Design the piece that joins a sweeper's disc brush to its gearmotor, whose shaft points down.

Heights are measured down from the shaft's shoulder:
- The shaft is 20 mm in diameter and ends at 29.5 mm. It has a 6 mm key that stands 12.5 mm from the axis, and an M8 thread in its end.
- The brush is a plastic disc 18 mm thick with a 40 mm centre hole and three 6.6 mm holes on an 80 mm circle. Its top may lie 8 to 15 mm down.
- The brush is changed often, from below, with a hand key; this piece stays on the shaft.
- Torque is 11 N m running and 16 N m at peak.
- It works in wet grit close to the road.
- 600 a year.

The brush needs centring, driving and quick removal, so this is a flanged hub turned from S235 bar and zinc plated.

The flange is 100 mm across and 10 mm thick. It takes three M6 threads on the 80 mm circle, each 10 mm deep. At 16 N m each screw sees only 16 / 0.04 / 3 = 133 N sideways. Below it a 39.8 mm spigot centres the disc with 0.2 mm of play, so the screws don't have to.

The hub is 30 mm long, 0.5 mm more than the shaft. A washer and an M8 screw in the shaft's end therefore clamp the hub against the shoulder and not the shaft itself.

The bore is reamed to 20 mm and broached 6 mm wide, to 12.8 mm from the axis, which leaves 0.3 mm over the key. The key's push is 16 / 0.01 = 1,600 N, light for mild steel.

CAD program (CadQuery, mm):

```python
"""Brush hub. z points up from the road, and the shaft's shoulder lies at z = 150."""

import cadquery as cq

BRUSH_H = 140

BRUSH_PCD = 80
HUB_Z, HUB_KEYWAY = (BRUSH_H - 20, BRUSH_H + 10), (6, 12.8)

z0, z1 = HUB_Z

part = (
    cq.Workplane("XZ")  # u = x, v = z, normal toward -y
    .polyline([
        (10, z0), (19.3, z0), (19.9, z0 + 0.6), (19.9, BRUSH_H), (49.5, BRUSH_H),
        (50, BRUSH_H + 0.5), (50, z1 - 0.5), (49.5, z1), (10.5, z1), (10, z1 - 0.5),
    ])
    .close()
    .revolve(360, (0, 0), (0, 1))
    .faces(">Z").workplane(origin=(0, 0, z1))
    .center(HUB_KEYWAY[1] / 2, 0)
    .rect(HUB_KEYWAY[1], HUB_KEYWAY[0])
    .cutThruAll()
    .faces(">Z").workplane(origin=(0, 0, z1))
    .polarArray(BRUSH_PCD / 2, 60, 360, 3)
    .hole(6)
)

result = part
```
